- The driven half of a centrifugal clutch: it takes torque from the shoes' friction ring and passes it to a pinion above.
- Datum z = 0: the shoes' lower face, on the common axis. The shoes reach z = 7, and two screw heads on them reach z = 9.2.
- Friction ring: 52.9 mm outside, 9 mm long, from z = 0, bonded in.
- Pinion: M8 thread pointing down, under a toothed end, 20 mm over the tips, that seats at z = 20. The drive tightens it. Below the thread a 6 mm pilot reaches down to z = 2.5, into a bearing in the middle of the shoes' body, so the threaded hole goes right through.
- A pickup ending at z = 21.5, 21 mm off the axis, reads two 4 x 2 mm magnets.
- A large gear sweeps past at z = 21. Around the bell there is a 78 mm opening.
- 3.5 N m at 9,840 rpm, up to 7 N m while gripping; heat and lining dust.
- 60 a year.

I turn the bell from 6061 bar, since it has to run true at 9,840 rpm and aluminium spreads the heat of slipping.

The friction ring sits in a 53 mm bore, with 0.05 mm a side for glue, against a ledge at z = 9. A 1.5 mm wall around it makes the outside 56 mm. The floor starts at z = 10, which clears the screw heads by 0.8 mm, and ends at z = 20, 1 mm under the gear. All 10 mm of it is tapped M8, because an aluminium thread wants length.

The mill then adds four 8 mm vents on a 17 mm radius, to let out heat and dust. Two pockets, 2 mm deep, hold the magnets flush in the top face. They lie opposite each other, so the bell stays balanced.

CAD program (FreeCAD, mm):

```python
"""Clutch bell."""

import math

import FreeCAD as App
import Part
from FreeCAD import Vector

Z = Vector(0, 0, 1)
SIDES = (-1, 1)  # right, then left
LEAD_IN = 0.3
CLUTCH_Z = 569
CLUTCH_D = 50
BELL_D = 56
BELL_TOP = 589
BELL_FLOOR = 10
LINER_H = 9
MAGNET_R = 21
PINION_THREAD = 8


def half_section(*corners):
    """The section of a turned part from (radius, z) corners."""
    points = [Vector(r, 0, z) for r, z in corners]
    return Part.Face(Part.makePolygon(points + points[:1]))


def drill(d, x, y, depth):
    """The cutter of a flat-ended hole, down from the top of the bell."""
    return Part.makeCylinder(d / 2, depth + 1, Vector(x, y, BELL_H - depth))


BELL_H = BELL_TOP - CLUTCH_Z
outer = BELL_D / 2
liner = (CLUTCH_D + 3) / 2
lip = (CLUTCH_D + 1) / 2

bell = half_section(
    (liner, LEAD_IN),
    (liner + LEAD_IN, 0),
    (outer - LEAD_IN, 0),
    (outer, LEAD_IN),
    (outer, BELL_H - LEAD_IN),
    (outer - LEAD_IN, BELL_H),
    (0, BELL_H),
    (0, BELL_H - BELL_FLOOR),
    (lip, BELL_H - BELL_FLOOR),
    (lip, LINER_H + LEAD_IN),
    (lip + LEAD_IN, LINER_H),
    (liner, LINER_H),
).revolve(Vector(0, 0, 0), Z, 360)

# the through holes run on into the open bell
through = BELL_FLOOR + 1
holes = [drill(PINION_THREAD, 0, 0, through)]
for k in range(4):
    angle = math.radians(45 + 90 * k)
    holes.append(drill(8, 17 * math.cos(angle), 17 * math.sin(angle), through))
for s in SIDES:
    holes.append(drill(4.1, 0, s * MAGNET_R, 2))

result = bell.cut(holes)
Part.show(result)
```
